- Seals a removable cover over the terminal opening in the flat back of an outdoor charger, to IP54.
- Opening: 86 x 120 mm, corner radius 7 mm. It must stay free.
- Cover: a flat recess, 113.4 x 147.4 mm, centred on the opening. When screwed down, it leaves a gap of 2.1 mm to the metal.
- Eight round stops, 6.6 mm across, stand in that gap round the screws. From the opening's centre they are at (±50, 0), (±50, ±58) and (0, ±67) mm.
- The cover may bow slightly between screws, and is opened by the installer and for service.
- 20,000 a year.

The gap is fixed at 2.1 mm, so thickness is the main choice. Foam 3 mm thick is squeezed by 0.9 / 3 = 30%, which leaves something in hand where the cover bows away between its screws.

I cut it as one closed frame from closed-cell foam sheet. With no joints at the corners there is no place for a leak to start. The outside is 113 x 147 mm, 0.2 mm inside the recess all round, and the inside follows the opening, so the band is 13.5 mm wide.

The holes are 6.8 mm, just over the stops, so no foam gets under a stop and holds the cover off. They leave webs of 3.1 mm outside and 3.6 mm inside, enough for a steel-rule die to cut cleanly and for water to be stopped on both sides of a screw.

CAD program (OpenSCAD, mm):

```openscad
// Cover gasket. The opening's centre is at WINDOW, 52 mm up y from the origin.

$fn = 96;

PAD_X = 50;
FOAM = 3;
WINDOW = [0, 52];
WINDOW_W = 86;
WINDOW_H = 120;
WINDOW_R = 7;
COVER_SIDE = 58;  // screws all round, so that the cover doesn't bow off its gasket
COVER_END = 67;
COVER_SCREWS = [
    for (s = [1, -1], t = [1, 0, -1]) [s * PAD_X, WINDOW[1] + t * COVER_SIDE],
    for (t = [1, -1]) [0, WINDOW[1] + t * COVER_END]
];
SCREW_HOLE = 6.8;

module around_window(more) {
    r = WINDOW_R + more / 2;
    translate(WINDOW)
        offset(r = r)
            square([WINDOW_W + 2 * (more - r), WINDOW_H + 2 * (more - r)], center = true);
}

linear_extrude(FOAM)
    difference() {
        around_window(13.5);
        around_window(0);
        for (place = COVER_SCREWS)
            translate(place) circle(d = SCREW_HOLE);
    }
```
